Two status lamps sit on a server's backplane, and a technician must see them at the front of the drive tray. One pipe design should serve both, so 400,000 a year.

From the drive's connector end (x), the tray's middle (y) and the lamp's own height: the lamp is at x -2.8, y 52.7. The pipe runs forward in a channel in the side rail, from y 51.5 to 53.9, open on its inner side until the tray's wall covers it. The channel's outer wall, 1.1 thick, has slits 13.6 long and 1.2 high at x 35 and 105 to hold the pipe. The two lamps are 5.4 apart in height. At the front the light must come out of a round 3.2 window at y 50, 1.5 higher than the lamp, in a face at x 174.9; a funnel behind it starts at x 172.5.

Clear PC in a polished mould carries the light in one piece. The section is 2.2 by 2.4, which fits the channel with 0.1 to spare on each side. The pipe runs straight to x 152, moves 2.7 inward over the next 9 mm and then rises 1.5 over 8 mm. All bends have a 10 mm inside radius, gentle for a 2.2 pipe, so that little light escapes at them.

The rear end is a round stub that stops 1 mm short of the lamp. The front is a round tip 2.9 across, 0.15 behind the face, with a 0.4 chamfer that finds the funnel by itself when the front is slid on.

Two ribs stand 1 mm out and are 0.04 larger than the rail's slits, so the pipe is pushed in and stays without glue. The gate sits on the lower edge, away from the end faces, where a scar would scatter the light.

The part in OpenSCAD (millimetres):

```openscad
// Light pipe.

$fn = 96;

BIG_WIDTH = 101.6;
T = 0.61;
INNER = BIG_WIDTH / 2 + 0.1;
OUTER = INNER + T;
PIPE_SECTION = [2.2, 2.4];
PIPE_RISE = 1.5;
LAMP_Y = 50;
PIPE_Y = OUTER + 0.1 + PIPE_SECTION[0] / 2;
PIPE_RIB_X = [35, 105];
PIPE_RIB = [13.6, 1.2];
PIPE_TIGHT = 0.04;

BEND_STEPS = 16;
eps = 0.01;

// Sketches on it are in x and z; its normal is -y.
module side_plane(y) {
    translate([0, y, 0]) rotate([90, 0, 0]) children();
}

function heading(a, b) = atan2(b.y - a.y, b.x - a.x);
function left(angle) = [-sin(angle), cos(angle)];

// An arc beside the corner b of a line a, b, c; radius is that of the middle line.
function bend(a, b, c, radius, shift) =
    let (
        from = heading(a, b),
        turn = heading(b, c) - from,
        way = sign(turn),
        setback = radius * tan(abs(turn) / 2),
        centre = b - setback * [cos(from), sin(from)] + way * radius * left(from)
    )
    [for (k = [0 : BEND_STEPS])
        centre - way * (radius - way * shift) * left(from + turn * k / BEND_STEPS)];

// One side of a strip, shifted to the left of its middle line.
function strip_side(middle, thickness, radii, shift) =
    let (n = len(middle))
    [
        middle[0] + shift * left(heading(middle[0], middle[1])),
        for (i = [1 : n - 2])
            each bend(middle[i - 1], middle[i], middle[i + 1], radii[i - 1] + thickness / 2, shift),
        middle[n - 1] + shift * left(heading(middle[n - 2], middle[n - 1]))
    ];

// The section of a strip that is bent about its middle line; radii are the inside ones.
module strip(middle, thickness, radii) {
    // along one side, then back along the other
    there = strip_side(middle, thickness, radii, -thickness / 2);
    back = strip_side(middle, thickness, radii, thickness / 2);
    polygon(concat(there, [for (i = [len(back) - 1 : -1 : 0]) back[i]]));
}

// The light pipe's middle line in plan: along the rail, then in to the lamp window.
pipe_plan = [[1, PIPE_Y], [152, PIPE_Y], [161, LAMP_Y], [172.5, LAMP_Y]];

wide = PIPE_SECTION[0];
high = PIPE_SECTION[1];
rear = pipe_plan[0].x;
front = pipe_plan[3].x;
pipe_side = [[rear, 0], [162, 0], [170, PIPE_RISE], [front, PIPE_RISE]];

module bent_pipe() {
    intersection() {
        translate([0, 0, -5]) linear_extrude(10) strip(pipe_plan, wide, [10, 10]);
        side_plane(60) linear_extrude(15) strip(pipe_side, high, [10, 10]);
    }
}

module rear_end() {
    length = 2.8;
    translate([rear - length, PIPE_Y, 0])
        rotate([0, 90, 0])
            cylinder(d = wide - 0.1, h = length + eps);
}

// The lamp end has a thin root that reaches into the pipe.
module front_end() {
    r = 2.9 / 2;
    length = 2.2;
    chamfer = 0.4;
    root = (wide - 0.1) / 2;
    translate([front, LAMP_Y, PIPE_RISE])
        rotate([0, 90, 0])
            rotate_extrude()
                polygon([
                    [0, -eps], [root, -eps], [root, 0], [r, 0],
                    [r, length - chamfer], [r - chamfer, length], [0, length]
                ]);
}

// ribs are a push fit in the rail's slits
module ribs() {
    depth = 1;
    chamfer = 0.2;
    section = [for (size = PIPE_RIB) size + PIPE_TIGHT];
    side_plane(PIPE_Y + wide / 2)
        for (x = PIPE_RIB_X)
            translate([x, 0, 0])
                hull() {
                    translate([0, 0, chamfer - depth])
                        linear_extrude(depth - chamfer + eps)
                            square(section, center = true);
                    translate([0, 0, -depth])
                        linear_extrude(depth)
                            square([for (size = section) size - 2 * chamfer], center = true);
                }
}

union() {
    bent_pipe();
    rear_end();
    front_end();
    ribs();
}
```
